A drone's camera yoke rolls about a horizontal axle, and this fixed block carries the axle's two bearings. They are flanged, 4 × 8 × 3 mm, with flanges 9.2 mm across and 0.6 mm thick. The block hangs from a flat 3 mm plate whose underside is 24 mm above the axis, on four M3 × 8 screws put in from above, 17 mm apart across the axis and 14 mm along it. The yoke's two plates stand 28 mm apart, in front of and behind the block, and 5 mm hexagon bars join them 13.5 mm to each side of the axis, swinging up to 16.5° with the yoke. A hard landing and a servo stalled at mid-travel together load the axle with about 100 N; 71 N of that comes from the servo's link, 37.5 mm in front of the block's middle. 300 are made a year.

Both bearings must share one line, so their seats are a single 7.99 mm bore, cut in the same set-up as the profile. Flange, fin and barrel form one outline, which suits milling from aluminium 6061-T6.

The block is 22 mm long, leaving 3 mm to each yoke plate for the bearing flanges and the parts on the axle. The bearings press in from both ends, helped by 0.3 mm lead-ins.

The 13 mm barrel has a 2.5 mm wall and keeps 4 mm from the hexagon bars. Above it a 4 mm fin leaves them room to swing; pulled by 100 N over 4 × 22 mm it sees about 1 MPa. The link's 71 N at 37.5 mm also bends it lengthwise with 2.7 N m, which adds 8 MPa on a section modulus of 4 × 22² / 6 = 323 mm³. Together that is about 9 MPa, against a yield strength of some 275 MPa. Fillets of 3.2 mm join it to barrel and flange and end short of the screw holes.

The flange is 24 mm wide and 5 mm thick. That is what an M3 × 8 screw has left after the 3 mm plate, so the thread is used in full.

CAD program (CadQuery, mm):

```python
"""Roll pivot block. Flange, fin and bearing barrel in one profile; z is the roll axis."""

import cadquery as cq

LEAD_IN = 0.3  # on the bearing seats
ARM_Z, ARM_W = 286, 10
PLATE_T = 2
HUB_UNDER = ARM_Z - ARM_W / 2 - PLATE_T
POST_L = 15
PILLAR_L = 48
DAMPER_L = 13
EYELET_T = 0.5
DAMPER_GAP = DAMPER_L + 2 * EYELET_T
UPPER_SHELF_Z = HUB_UNDER - POST_L - PLATE_T
LOWER_SHELF_Z = UPPER_SHELF_Z - PILLAR_L - PLATE_T
HANGER_T = 3
HANGER_Z = LOWER_SHELF_Z - DAMPER_GAP - HANGER_T
BEARING_D = 8
SEAT_D_ALUMINIUM = BEARING_D - 0.01
ROLL_Z = 171
PIVOT_H, PIVOT_FIN_T, PIVOT_FLANGE_W, PIVOT_FLANGE_T, PIVOT_FILLET = HANGER_Z - ROLL_Z, 4, 24, 5, 3.2
PIVOT_L, PIVOT_BARREL_D, PIVOT_SCREWS = 22, 13, (17, 14)


def rims(body, d):
    """The round edges of that diameter."""
    return body.edges("%CIRCLE").filter(lambda e: abs(2 * e.radius() - d) < 0.005)


fin = cq.Workplane("XY").center(0, PIVOT_H / 2).rect(PIVOT_FIN_T, PIVOT_H).extrude(PIVOT_L / 2, both=True)
flange = (
    cq.Workplane("XY")
    .center(0, PIVOT_H - PIVOT_FLANGE_T / 2)
    .rect(PIVOT_FLANGE_W, PIVOT_FLANGE_T)
    .extrude(PIVOT_L / 2, both=True)
)

block = (
    cq.Workplane("XY")
    .circle(PIVOT_BARREL_D / 2)
    .extrude(PIVOT_L / 2, both=True)
    .union(fin)
    .union(flange)
    .edges("|Z")
    .filter(lambda e: abs(e.Center().x) < PIVOT_FIN_T)
    .fillet(PIVOT_FILLET)
    .faces(">Z")
    .workplane(origin=(0, 0, 0))
    .hole(SEAT_D_ALUMINIUM)
)
block = rims(block, SEAT_D_ALUMINIUM).chamfer(LEAD_IN)
block = (
    block.faces(">Y")
    .workplane(origin=(0, PIVOT_H, 0))
    .rarray(*PIVOT_SCREWS, 2, 2)
    .hole(3, PIVOT_FLANGE_T)
)

result = block
```
